Design the foot by which a steel column is fixed to the floor plate of a free-standing lifter. The column carries a long arm.

- Column: hollow section 120 mm (x) by 200 mm (y), standing centred on the datum.
- Floor plate: 20 mm steel, which can be tapped wherever this part needs it.
- Load: up to 2.4 kN m tilting the column toward -y, or 2.1 kN m that way together with 0.8 kN m to either side.
- Room: x from -115 to 105 mm, y from -155 to 105 mm. Ballast fills the space beyond on two sides.
- A 20 mm levelling stud comes up through the floor at x = 75, y = 75 mm, and must stay free to turn.
- The column must come off again for repair.
- 60 a year.

The stud takes away one corner, just where a symmetrical bolt pattern would want a screw. The flange is therefore a 208 x 248 mm plate with that corner cut out from x = 62 and y = 58 mm, which clears the stud by 3 mm or more. Eight holes for M16 go where room is left: three along the right, four along the left and one in front.

Under 2.4 kN m the column pivots on the front edge at y = -145 mm. Sharing the pull by distance, the farthest bolt takes 2.4 x 10⁶ x 220 / 114,400 = 4.6 kN. The case with a sideways part brings it to about 5 kN, which is little for an M16. The bolts stand 23 mm from the column's faces, so the heads leave 11 mm for the weld. Elsewhere there is less: the plate stands out only 3 mm behind the column, the side that the load pulls up, and 2 mm beside the cut-out. A fillet weld with a 3 mm throat needs 4.2 mm; on these two stretches its throat would be only 2.1 and 1.4 mm. The column's designer is therefore asked to bevel the foot of the 6 mm wall, at 45 degrees and 5 mm deep, along the whole back with both its corners, and along the right side from there to y = 55 mm. The weld is laid into the bevel; even if it misses the innermost 2 mm, a throat of 3 mm is left.

It is laser-cut from 15 mm S355, holes included, then welded to the column and coated with it.

The part in CadQuery (millimetres):

```python
"""Column flange."""

import cadquery as cq

SIDES = (-1, 1)
CLEAR = {3: 3.4, 4: 4.5, 5: 5.5, 6: 6.6, 8: 9, 10: 11, 16: 18}  # ISO 273, medium; M16 has 0.5 more
# Behind the column and beside the notch, the weld lies in a bevel on the column's foot
FLANGE_T, FLANGE_W, FLANGE_SPAN_Y, FLANGE_NOTCH = 15, 208, (-145, 103), (62, 58)
FLANGE_BOLTS = [*((s * 83, y) for s in SIDES for y in (-120, -55, 10)), (-83, 75), (0, -123)]

notch = cq.Workplane("XY").box(FLANGE_W, FLANGE_W, FLANGE_T, centered=False).translate((*FLANGE_NOTCH, 0))
bolts = cq.Workplane("XY").pushPoints(FLANGE_BOLTS).circle(CLEAR[16] / 2).extrude(FLANGE_T)

flange = (
    cq.Workplane("XY")
    .center(0, sum(FLANGE_SPAN_Y) / 2)
    .rect(FLANGE_W, FLANGE_SPAN_Y[1] - FLANGE_SPAN_Y[0])
    .extrude(FLANGE_T)
    .cut(notch)
    .edges("|Z")
    .fillet(8)
    .cut(bolts)
)

result = flange
```
